- Job: hold a magnetic switch close under the roof of an underwater vehicle's hub, where a magnet outside works it.
- Datum: the top of a 3 mm tray, on the hub's centre line. The hub's axis is 20 mm above it.
- The switch needs a flat seat, its centre 85 mm up and 11.5 mm to port, falling 10 degrees toward port. The switch is 14 mm long across the hub, 10 mm wide and 6 mm high, with screws 24 mm apart.
- Two screws come up through the tray, 25 mm to either side of the centre.
- Tray and gate slide into the hub together, through a round neck of 148 mm bore.
- Camera cables with USB plugs run lengthwise through the middle: keep 35 x 60 mm free.
- Load: the 4 g switch and an occasional tug from a cable. Dry air.
- One a year.

Cables through the middle and a switch above them call for an arch. Two legs, 10 mm wide, leave an opening of 40 x 73 mm. The piece is 60 mm wide and 14 mm deep, enough for the switch's 10 mm.

The whole crown slopes by 10 degrees, so the switch's seat is simply part of it. On the high side the corner would stand 78 mm from the hub's axis and strike the neck, which has a radius of 74 mm. Rounded to 18 mm, it stays within 70.3 mm and passes.

Tapping screws hold both the feet and the switch, in 2.3 mm holes in the plastic, so no inserts or nuts are needed where fingers can't reach.

The load is tiny and the outline is constant through the depth. The gate is therefore printed flat in ASA, without supports, and its layers follow the arch.

The model, in build123d:

```python
"""Switch gate. Its sloping crown holds the reed switch up to the stop key's magnet and still passes the hub's neck; the camera cables go through it; y up."""

import math
from build123d import *

PILOT = 2.3  # for a 2.9 tapping screw in plastic
UP = (Align.CENTER, Align.CENTER, Align.MIN)
Y = Vector(0, 1, 0)
AXIS_Z = 290
TRAY_Z = 270
EAR = 5
GATE_W, GATE_LEG, GATE_T, GATE_WAY_H = 60, 10, 14, 73
REED, REED_SEAT_R, REED_TURN = (14, 10, 6), 66, 10  # turned to port about the hull's axis, it lies off the magnet's axis, where the field runs along it


def polar(r, degrees, z=0):
    return Vector(r * math.cos(math.radians(degrees)), r * math.sin(math.radians(degrees)), z)


def shape(points, plane=Plane.XY):
    """A closed outline; a third number rounds that corner."""
    area = sum(a[0] * b[1] - b[0] * a[1] for a, b in zip(points, [*points[1:], points[0]]))
    with BuildSketch(plane) as sketch:
        Polygon(*[tuple(p[:2]) for p in points][:: 1 if area > 0 else -1], align=None)
        for u, v, *r in points:
            if r:
                fillet(sketch.vertices().sort_by_distance((u, v, 0))[0], r[0])
    return sketch.sketch


def bore(at, along, d, depth):
    """A hole with a flat end."""
    with Locations(Plane(Vector(at), z_dir=Vector(along))):
        Cylinder(d / 2, depth, align=UP, mode=Mode.SUBTRACT)


w, h, out = GATE_W / 2, GATE_WAY_H, polar(1, 90 - REED_TURN)
seat = Y * (AXIS_Z - TRAY_Z) + out * REED_SEAT_R
crown = lambda x: seat.Y - (x - seat.X) * math.tan(math.radians(REED_TURN))
with BuildPart() as gate:
    extrude(shape([(-w, 0), (-w, crown(-w), 18), (w, crown(w), 3), (w, 0), (w - GATE_LEG, 0), (w - GATE_LEG, h, 6), (GATE_LEG - w, h, 6), (GATE_LEG - w, 0)]), GATE_T / 2, both=True)
    for s in (-1, 1):
        bore((s * (w - GATE_LEG / 2), 0, 0), Y, PILOT, 10)
        bore(seat + polar(s * (REED[0] / 2 + EAR), -REED_TURN), -out, PILOT, 9)

result = gate.part
```
